Please design the deck that closes the top of the robot's trunk frame and carries its neck. x is forward from the trunk's middle, y left, and z = 0 is the top of the side walls.

The walls are 6 thick, with their middles at y ±44.5 and M3 threads at x −28 and 30. The neck's servo hangs underneath, its face at z = 0 and its axis at x 5.5, with four M3 threads at 45° on a 36 circle. Its hub, 26 across, ends at z 3.5, and a bracket turning on that sweeps a radius of 28. Peak torque is 6 N m; neck and head weigh about 1 kg.

Three leads, 3 across with plugs already on, go up at x −28. A collar, 90 across outside and centred on x = 0, is bonded on top. A hand recess comes forward to x −46. 1,000 a year, indoors.

The hub stands 3.5 over the servo's face and a bracket turns on it. A 3 mm plate leaves 0.5 between them, so the thickness settles itself, and all screws are countersunk: a head takes 1.7 of the 3 mm and leaves nothing in the bracket's way.

A flat piece with holes is laser work, with the countersinks drilled in a jig. 6061-T6, anodised, is enough for a 1 kg head.

It measures 76 by 99, which covers both walls with 2 to spare at each side and stays clear of the hand recess. The hub passes through a 27 hole.

The leads have their plugs on, so a plain hole would have to pass a plug. Instead a 10 mm hole for a split grommet has a 4.5 slit to the back edge, and each lead is laid in sideways. The grommet's soft lip reaches about 1 mm into the bracket's sweep and may be brushed when the head turns far; that is to be tested.

CAD program (FreeCAD, mm):

```python
"""Top plate. Here z = 0 is the trunk's underside; the top of the side walls, the brief's z = 0, is at z = 211.5."""

import math
import FreeCAD as App
import Part
from FreeCAD import Vector

NECK_X = 5.5
NECK_Z = 215
SHOULDER_Y = 90
CLEAR = {3: 3.4}
SUNK_HEAD = 2.24  # ISO 10642 head, in diameters
GAP = 0.5  # between links that turn on each other
THICK, WIDTH, STACK, GEAR = 5, 5, 10, 11  # the small module
STATOR_Z = 3
SHIELD = 5
SERVO_FACE = 3.5
SERVO_HUB = 26
SERVO_PCD = 36
FRAME_T = 6
THIN_T = 3
GROMMET, GROMMET_X, GROMMET_SLIT = 10, -28, 4.5  # the leads are laid in through the slit


def ring_of(pcd, count=4, start=45):
    """Points on a pitch circle."""
    return [(pcd / 2 * math.cos(a), pcd / 2 * math.sin(a)) for a in (math.radians(start + 360 * k / count) for k in range(count))]


def sunk(m, depth, x, y, z):
    """A clearance hole with the countersink of ISO 10642, going down from z."""
    head, r = SUNK_HEAD * m / 2, CLEAR[m] / 2
    cone = Part.makeCone(r, head, head - r, Vector(x, y, z - (head - r)))
    shank = Part.makeCylinder(r, depth - (head - r), Vector(x, y, z - depth))
    return cone.fuse(shank)


BACK = -THICK - GAP - WIDTH - GEAR - STACK - 2 * STATOR_Z - SHIELD  # the end shield's back
PLATE_Y = SHOULDER_Y + BACK  # the side plates' outer faces
PLATE_MID = PLATE_Y - FRAME_T / 2
FRAME_TOP = NECK_Z - SERVO_FACE
TOP_SCREWS = (-28, 30)

length, width = 76, 2 * PLATE_Y + 4
plate = Part.makeBox(length, width, THIN_T, Vector(2 - length / 2, -width / 2, FRAME_TOP))
plate = plate.makeFillet(8, [e for e in plate.Edges if abs(e.Length - THIN_T) < 1e-6])

top = FRAME_TOP + THIN_T
holes = [
    Part.makeCylinder((SERVO_HUB + 1) / 2, THIN_T, Vector(NECK_X, 0, FRAME_TOP)),
    Part.makeCylinder(GROMMET / 2, THIN_T, Vector(GROMMET_X, 0, FRAME_TOP)),  # the leads to the head
    Part.makeBox(GROMMET_X + 50, GROMMET_SLIT, THIN_T, Vector(-50, -GROMMET_SLIT / 2, FRAME_TOP)),
]
holes += [sunk(3, THIN_T, NECK_X + x, y, top) for x, y in ring_of(SERVO_PCD)]
holes += [sunk(3, THIN_T, x, k * PLATE_MID, top) for x in TOP_SCREWS for k in (-1, 1)]

result = plate.cut(holes).removeSplitter()
Part.show(result)
```
